The front cover of a robot is held at four points: two over a steel deck and two under an aluminium shelf. One design should serve all four. Datum: the deck's or shelf's face, and the plane where the cover's lug seats.
- The lug carries an M4 insert 40 mm from the deck or shelf. It seats from the front, and its screw is driven from behind.
- Deck and shelf have M4 threads in pairs, 12 mm apart across, 16 mm behind the seating plane.
- Other units up to 32 mm high stand on the same faces further back, in line with the screw. A straight driver must pass over them.
- Load: a hard slap on the stop button in the cover, 80 N, shared by the upper two.
- 800 a year.

One bent angle fits all four places because it is symmetrical about its middle: upright on the deck, hanging from the shelf. It is cut from 2 mm galvanised sheet, 24 mm wide, and has a single bend.

The leg is 47 mm high with a 4.5 mm hole at 40 mm. There the M4 screw's head, 7.6 mm across, stays about 4 mm above units 32 mm high, so a straight driver reaches it. The cover's lug seats on the flat front of the leg, and the foot points backward, out of its way.

Two 4.5 mm holes in the 24 mm long foot keep the angle from turning when the screw is tightened.

The slap puts 40 N on each upper bracket. At 38 mm from the foot that bends the sheet by 1,520 N mm. On 24 x 2 mm this is 95 MPa, which mild steel takes without setting.

CAD program (build123d, mm):

```python
"""Shell bracket. A lug of the front shell seats on its face at y = 0; a straight driver reaches the screw from behind, clear of the units that stand there."""

from build123d import *

SHEET = 2
CLEAR = {3: 3.4, 4: 4.5, 5: 5.5, 6: 6.6, 8: 9}  # ISO 273 medium
ANGLE_W, ANGLE_RISE, ANGLE_FOOT, ANGLE_PITCH = 24, 40, 16, 12  # the brackets that the front shell is screwed to
CENTRE = ((0, 0),)
FRONT, SIDE = Plane.XZ, Plane.YZ  # sketch planes that look forward and to the left


def grid(pitch_x, pitch_y, at=(0, 0)):
    """The corners of a rectangle; with one pitch 0, the ends of a line."""
    return sorted({(at[0] + i * pitch_x / 2, at[1] + j * pitch_y / 2) for i in (-1, 1) for j in (-1, 1)})


def boss(d, start, end, at=CENTRE, on=Plane.XY, mode=Mode.ADD):
    with BuildSketch(on.offset(start)) as circles:
        with Locations(*at):
            Circle(d / 2)
    extrude(circles.sketch, end - start, dir=on.z_dir, mode=mode)


def bore(d, start, end, at=CENTRE, on=Plane.XY):
    boss(d, start, end, at, on, Mode.SUBTRACT)


def folded(corners, thickness, width, on):
    """Sheet bent along the corners of its middle line, with an inside radius of one thickness."""
    with BuildSketch(on) as section:
        with BuildLine():
            FilletPolyline(*corners, radius=1.5 * thickness)
        trace(line_width=thickness)
    extrude(section.sketch, width / 2, both=True)


mid = SHEET / 2
with BuildPart() as bracket:
    folded([(mid, ANGLE_RISE + 7), (mid, mid), (ANGLE_FOOT + 8, mid)], SHEET, ANGLE_W, SIDE)
    bore(CLEAR[4], 0, SHEET, grid(ANGLE_PITCH, 0, (0, ANGLE_FOOT)))
    bore(CLEAR[4], -SHEET, 0, [(0, ANGLE_RISE)], FRONT)

result = bracket.part
```
